From the knee axis, with x toward the foot and y outward in mm, this middle layer of a robot's shin holds a servo case 40.6 x 19.8 centred at (10, 0), with M3 ear screws at x = -14 and 34, y = ±5, and a lead grommet 4.4 wide and 1.5 thick on its upper end. A 3 mm cheek lies on each face down to x = 92, with one more M3 screw through all layers at (62, 10), and below them a push-on rubber foot must be held with its round end, of 6 mm radius, centred at (107, 14). The foot's pocket is 6.4 mm wide, 4.4 mm across the sheet and 14 mm deep, from a mouth at x = 94. The servo can stall at 0.94 N m, and so can the one that swings the whole leg fore and aft, across the sheet, about an upright axis that is at least 85 mm from the foot in the walk; the robot walks indoors and should look like an ant, and 1,200 pieces are needed a year.

The piece must frame a servo and end in something that a rubber foot grips. I rout it from 5 mm ABS sheet, since every feature lies in one plane.

The window is 41 x 20.4 mm, with a 3 mm deep notch at the upper end for the grommet and lead. The ear holes are clear, so that through-bolts also clamp the cheeks.

Below the cheeks only a tongue 7 mm wide continues, to x = 108. The floor can meet the foot as far out as its tip, at x = 113. At stall the foot pushes there with 0.94 / 0.113 = 8.3 N. Where the cheeks end, 21 mm from the tip, that gives 8.3 x 21 / 41 = 4.3 MPa. The swing servo bends the tongue across its 5 mm thickness: it pushes with 0.94 / 0.085 = 11 N, which gives 11 x 21 / 29 = 8.0 MPa. ABS carries either easily.

Barbs stand out 0.6 mm on both edges, 6 mm from the tongue's end, to keep the stretched rubber on. The end tapers, so that the foot starts easily. The spike above the knee and the heel on the outer edge are there for the ant's outline.

The part in OpenSCAD (millimetres):

```openscad
// Shin blade.

$fn = 96;

PLATE = 5; // black plastic sheet
M3_CLEAR = 3.4;
CUTTER_R = 1.6; // inside corners of routed windows
CASE_MID = -10;
EAR_PITCH = [48, 10];
EAR_HOLES = [for (i = [-1, 1], j = [-1, 1]) [CASE_MID + i * EAR_PITCH[0] / 2, j * EAR_PITCH[1] / 2]];
WINDOW = [41, 20.4]; // seat for a standard servo case
LEAD_NOTCH = [3, 5]; // in its end, for the grommet with the lead folded flat over it
FRAME_HALF = 14;
FOOT_AT = [107, 14];
FOOT_R = 6;
FOOT_L = 19;
TONGUE_W = 7;
TONGUE_IN = 14;
BARB = 0.6;
ANKLE = FOOT_AT[0] + FOOT_R - FOOT_L;
SHIN_INNER = [[-19, -FRAME_HALF, 7], [38, -FRAME_HALF, 4], [44, 1, 18]];
SHIN_OUTER = [[58, 15.5, 120], [33, 21, 2], [2, 13, 60]];
SHIN_SPIKE = [[-32, 24, 0.6], [-20, 9, 16]];
SHIN_SCREW = [62, 10];
ARC_STEPS = 16; // segments in each rounded corner

function xy(p) = [p[0], p[1]];
function unit(v) = v / norm(v);

// Points of the arc that rounds a corner (x, y, radius) between its neighbours.
function turn(before, corner, after) =
    let (
        tip = xy(corner),
        r = corner[2],
        a = unit(xy(before) - tip),
        b = unit(xy(after) - tip),
        half = acos(a * b) / 2,
        inward = unit(a + b),
        centre = tip + inward * r / sin(half),
        middle = atan2(-inward[1], -inward[0]),
        sweep = sign(a[1] * b[0] - a[0] * b[1]) * (180 - 2 * half)
    )
    r == 0 ? [tip] :
    [for (i = [0:ARC_STEPS])
        let (angle = middle + sweep * (i / ARC_STEPS - 0.5))
        centre + r * [cos(angle), sin(angle)]];

// A polygon whose corners (x, y, radius) are rounded.
module rounded(corners) {
    n = len(corners);
    polygon([for (i = [0:n - 1])
        each turn(corners[(i + n - 1) % n], corners[i], corners[(i + 1) % n])]);
}

module rounded_rectangle(size, r) {
    offset(r = r)
        square([size[0] - 2 * r, size[1] - 2 * r], center = true);
}

module holes(points, d) {
    for (p = points)
        translate(p)
            circle(d = d);
}

// Window, lead notch and ear holes of a standard servo.
module servo_seat(centre, angle, ear_hole) {
    translate(centre)
        rotate(angle) {
            translate([CASE_MID, 0])
                rounded_rectangle(WINDOW, CUTTER_R);
            translate([CASE_MID + WINDOW[0] / 2, 0])
                rounded_rectangle([2 * LEAD_NOTCH[0], LEAD_NOTCH[1]], CUTTER_R);
            holes(EAR_HOLES, ear_hole);
        }
}

inner = FOOT_AT[1] - TONGUE_W / 2;
outer = FOOT_AT[1] + TONGUE_W / 2;
end = ANKLE + TONGUE_IN;

function barb(edge, side) = [
    [end - 7, edge, 2],
    [end - 6, edge + side * BARB, 0.5],
    [end, edge - side * BARB, 1]
];
function reversed(list) = [for (i = [len(list) - 1:-1:0]) list[i]];

linear_extrude(height = PLATE)
    difference() {
        rounded(concat(
            SHIN_INNER,
            [[ANKLE - 5, inner - 3, 3], [ANKLE - 2, inner, 3]],
            barb(inner, -1),
            reversed(barb(outer, 1)),
            [[ANKLE - 2, outer, 0]],
            SHIN_OUTER,
            SHIN_SPIKE
        ));
        servo_seat([0, 0], 180, M3_CLEAR);
        holes([SHIN_SCREW], M3_CLEAR);
    }
```
